On a greenhouse robot's frame, a cross beam carries the rear edge of the front deck and the hinges of the lid, and one of these parts holds it up at each end. Each stands on the flat top of a 40 mm square mild steel frame tube, 170 mm above the floor, and meets the underside of the beam, also a 40 mm square tube, at 303 mm. The lid's gas springs pull the beam rearward with up to 300 N for each support, at a height of 350 mm; the air is damp, and 120 are needed a year.

The support has to fill 303 - 170 = 133 mm and resist a sideways pull, so bending at its foot decides. The pull acts 180 mm above the lower tube: 300 x 0.18 = 54 N m. I use a piece of 40 x 40 x 3 square tube. Its section modulus is about 5,000 mm³, so the stress is 11 MPa, far below the 235 of mild steel.

A thinner tube would be strong enough. The 40 mm size matches both neighbours, though, so at each end two of its walls stand in line with theirs, and it can be welded on without a foot plate. S235 welds readily to the frame and is painted with it against the damp. Two square saw cuts make the part. It has no holes, since nothing is screwed to it.

CAD program (build123d, mm):

```python
"""Post."""

import math
from build123d import *

DECK_Z = 346
DECK_T = 3
UNDER_DECK = DECK_Z - DECK_T
TUBE = 40
TUBE_WALL = 3
TUBE_R = 4
FRAME_Z = 130
FRAME_TOP = FRAME_Z + TUBE
ADD, CUT = Mode.ADD, Mode.SUBTRACT


def outline(points, plane=Plane.XY):
    """A face through the corners (u, v) or (u, v, radius)."""
    edges, corners = [], [Vector(p[0], p[1]) for p in points]
    ends = []
    for k, (point, here) in enumerate(zip(points, corners)):
        back, on = (corners[k - 1] - here).normalized(), (corners[(k + 1) % len(points)] - here).normalized()
        r, half = point[2] if len(point) > 2 else 0, math.radians(back.get_angle(on)) / 2
        reach = r / math.tan(half) if r else 0
        ends.append((here + back * reach, here + on * reach))
        if r:
            edges.append(Edge.make_three_point_arc(ends[-1][0], here + (back + on).normalized() * (r / math.sin(half) - r), ends[-1][1]))
    edges += [Edge.make_line(a[1], b[0]) for a, b in zip(ends, ends[1:] + ends[:1]) if (a[1] - b[0]).length > 1e-6]
    return plane * Face(Wire(edges))


def rectangle(u0, u1, v0, v1, r=0):
    return [(u0, v0, r), (u1, v0, r), (u1, v1, r), (u0, v1, r)]


def slab(points, w0, w1, plane=Plane.XY, mode=ADD):
    """Extrudes an outline from w0 to w1 along the plane's normal."""
    extrude(outline(points, plane.offset(w0)), amount=w1 - w0, dir=plane.z_dir, mode=mode)


def pair(pitch):
    return -pitch / 2, pitch / 2


def box_tube(length, w=TUBE, h=TUBE, wall=TUBE_WALL, r=TUBE_R):
    """Along x, about the origin."""
    slab(rectangle(*pair(w), *pair(h), r), *pair(length), Plane.YZ)
    slab(rectangle(*pair(w - 2 * wall), *pair(h - 2 * wall), r - wall), *pair(length), Plane.YZ, CUT)


POST_L = UNDER_DECK - TUBE - FRAME_TOP

with BuildPart() as post:
    box_tube(POST_L)

result = post.part
```
